Each side of a robot's knee needs a round trim that frames a removable cap. The datum is the knee axis, with z = 0 on the leg plate's outer face.

Requirements:
- The plate has three M3 threads, evenly spaced on a 52 mm circle, which take 5 mm of screw. The screw heads are 5.5 mm across and 3 mm high.
- The cap is 67.6 mm across and 5.5 mm high, and hollow underneath: 60 mm across and 3.5 mm deep. It is held by peel-off tape and must hide the screws and finish flush with the trim.
- A knee guard begins at a radius of 42 mm.
- The edge is exposed to hands and furniture.
- 240 a year.

The cap turns this trim into a shallow dish. Its recess is 68 mm across, which leaves 0.2 mm all round the cap, and 5.5 mm deep, so the cap finishes at 8 mm, flush but for its tape. Three short strips of thin tape, 0.1 mm, under the cap's rim leave a step too small to catch on. Nothing gets under the cap through so narrow a gap, so a suction cup draws it off.

The floor is 2.5 mm thick and has three 3.4 mm holes. With 5 mm of thread, an M3 screw is 7.5 mm long at most, so the stock 6 mm screw serves. Its head ends 5.5 mm above the plate, 0.5 mm below the hollow of the cap.

The outside is 80 mm, which keeps 2 mm from the guard. A 2 mm bevel takes the sharp edge off the exposed rim and still leaves 3.6 mm of flat round the cap.

The shape is round apart from its screw holes, so it is turned from 6061-T6 and then drilled. The floor is open in the middle, 30 mm across.

The model, in build123d:

```python
"""Knee ring."""

import math
from build123d import *

CLEARANCE = {2: 2.4, 2.5: 2.9, 3: 3.4, 4: 4.5, 5: 5.5, 6: 6.6, 8: 9}
COUNTERBORE = {2: 4.3, 2.5: 5.2, 3: 6.2, 4: 8, 5: 9.5, 6: 11}
KNEE_RING = 80
KNEE_CAP = 68


def broken(points, edge=0.4):
    """A turned profile of (diameter, z) as (radius, z), with its outside corners chamfered."""
    ring = [Vector(d / 2, z) for d, z in points]
    way = math.copysign(1, sum(a.cross(b).Z for a, b in zip(ring, ring[1:] + ring[:1])))
    out = []
    for a, b, c in zip(ring[-1:] + ring, ring, ring[1:] + ring[:1]):
        u, v = (b - a).normalized(), (c - b).normalized()
        size = min(edge, 0.4 * (b - a).length, 0.4 * (c - b).length)
        out += [b - u * size, b + v * size] if way * u.cross(v).Z > 0.95 and b.X > 0 and size >= 0.15 else [b]
    return [(round(p.X, 4), round(p.Y, 4)) for p in out]


def half_section(profile):
    return Face(Wire.make_polygon([(r, 0, z) for r, z in profile]))


def circle_of(count, d, z=0, start=None):
    """Places on a bolt circle; they straddle the x axis unless start says otherwise."""
    return [Rot(0, 0, (180 / count if start is None else start) + 360 * k / count) * Pos(d / 2, 0, z) for k in range(count)]


def hole(places, *steps, lead=0):
    """Cuts stepped holes, (diameter, depth) from the mouth along -z of each place."""
    profile, top = [(0, 0)], 0
    for d, depth in steps:
        profile += [(d / 2 + lead, 0), (d / 2, -lead)] if lead and not top else [(d / 2, -top)]
        profile.append((d / 2, -depth))
        top = depth
    cutter = Solid.revolve(half_section(profile + [(0, -top)]), 360, Axis.Z)
    add([cutter.moved(p) for p in places], mode=Mode.SUBTRACT, clean=False)


def clear(places, d, through, sunk=False):
    hole(places, *([(COUNTERBORE[d], d + 0.2)] if sunk else []), (CLEARANCE[d], through))


RING_SCREWS = (52, 90)  # circle, and the angle of the plate's first thread in the leg's frame; this ring's x axis points to that thread


def knee_ring_profile():
    return broken([(30, 0), (KNEE_RING, 0), (KNEE_RING, 6), (KNEE_RING - 4, 8), (KNEE_CAP, 8), (KNEE_CAP, 2.5), (30, 2.5)])


with BuildPart() as rim:
    revolve(half_section(knee_ring_profile()), Axis.Z)
    clear(circle_of(3, RING_SCREWS[0], 2.5, 0), 3, 2.5)

result = rim.part
```
